- Job: close the underside of a self-driving pallet carrier's welded chassis, and carry its battery and charging contacts.
- Datum: the carrier's centre; x across, y forward, z from the ground.
- Two upright plates, 6 thick, stand on it at x ±215 to ±221, over its length but for a gap from y -62 to 62, where the drive motors pass through them. Two cross walls stand at y ±160.
- End covers screw to the chassis at y ±600, so nothing may project beyond that.
- The carrier needs 25 mm of ground clearance; the uprights start at z 33.
- Battery: 14 kg, with M6 screws at x ±170, y -495 and -575, tightened from above.
- Charging contacts: a block 140 x 80 centred at y 520, to be reached from below. Its flange lies on top, with M5 screws at x ±80, y 495 and 545.
- Shop floors, some damp. The carrier moves 1,250 kg.
- 60 a year.

One flat plate does all of this. I laser cut it from 6 mm S235, 442 x 1,200, the same thickness as the uprights, and weld it to them as the lower flange of the chassis box. It reaches exactly to the uprights' outer faces. Its underside lies 27 above the ground.

The battery's and the contacts' screws go in from above, and a nut below would eat into the ground clearance. So the plate itself is tapped: four M6 and four M5, drilled in a jig. Six millimetres give an M6 screw one diameter of thread, ample for 14 kg.

A window of 141 x 81 with 5 mm corners lets the contact block through with 0.5 to spare all round. It lies near the front end, and 150 mm of plate remain on each side of it. Powder coating follows the welding.

The model, in CadQuery:

```python
"""Chassis floor; z = 0 is its top face, 33 above the ground."""

import cadquery as cq


def grid(xs, ys):
    return [(x, y) for x in xs for y in ys]


CARRIER_Y = 675
WEB_T = 6
WEB_X = 221
SKIN_INSET = 10
HATCH_T = 2
SCAN_DEPTH = 63
RAIL_Y = CARRIER_Y - SKIN_INSET - SCAN_DEPTH - HATCH_T  # what the hatches are screwed to
BATTERY_Y = -395
BATTERY_SCREWS = grid((-170, 170), (-180, -100))  # M6
CONTACTS_Y = 520
CONTACT_SCREWS = grid((-80, 80), (-25, 25))  # M5
CONTACT_HALF = (70, 40)

x, y = (half + 0.5 for half in CONTACT_HALF)
window = (
    cq.Workplane("XY", origin=(0, CONTACTS_Y, 0))
    .rect(2 * x, 2 * y)
    .extrude(WEB_T + 1, both=True)
    .edges("|Z")
    .fillet(5)
)

result = (
    cq.Workplane("XY")
    .rect(2 * WEB_X, 2 * RAIL_Y)
    .extrude(-WEB_T)
    .cut(window)
    .pushPoints([(sx, BATTERY_Y + sy) for sx, sy in BATTERY_SCREWS])
    .hole(6)
    .pushPoints([(sx, CONTACTS_Y + sy) for sx, sy in CONTACT_SCREWS])
    .hole(5)
)
```
